- Holds a track sprocket's hub on its drive shaft.
- Datum: the hub's outer end face, 40 mm in diameter. Its bore is 25 mm, chamfered to 26 mm.
- The shaft ends 1 mm below that face and has an M10 thread in its centre.
- An M10 hexagon bolt, 16 mm across flats, pulls this part against the hub with up to 15 kN.
- Four bolt heads round the hub leave a free circle of 49 mm.
- The track pushes the sprocket sideways with about 600 N on a slope; torque goes through a key.
- Mud and water.
- 1,200 a year.

The bolt's head would fall into the 26 mm bore, so the washer has to bridge from the head to the hub's rim. Bending decides its thickness.

Take the head's force at a radius of 7 mm and the support at 14 mm. A 38 mm disc of S235 with an 11 mm hole, 6 mm thick, yields right through at about 2π × 235 × 13.5 × 6² / (4 × 7) = 25.6 kN. That is well above the 15 kN clamp. At 3 mm the same sum gives 6.4 kN, and the washer would dish into the bore and let the bolt go slack.

The 38 mm diameter covers the hub's face to within 1 mm of its edge and stays inside the free circle. The 11 mm hole is normal clearance for M10. It is a plain laser-cut disc, tumbled to take off the burr and zinc-plated against rust.

CAD program (FreeCAD, mm):

```python
"""Hub washer."""

import FreeCAD as App
import Part
from FreeCAD import Vector

CLEAR = {3: 3.4, 4: 4.5, 5: 5.5, 6: 6.6, 8: 9, 10: 11, 12: 13}  # clearance holes
HUB_WASHER_D, HUB_WASHER_T = 38, 6
Z = Vector(0, 0, 1)

outside = HUB_WASHER_D
bore = CLEAR[10]
length = HUB_WASHER_T

spacer = Part.makeCylinder(outside / 2, length, Vector(0, 0, 0), Z)
spacer = spacer.cut(Part.makeCylinder(bore / 2, length, Vector(0, 0, 0), Z))

result = spacer
Part.show(result)
```
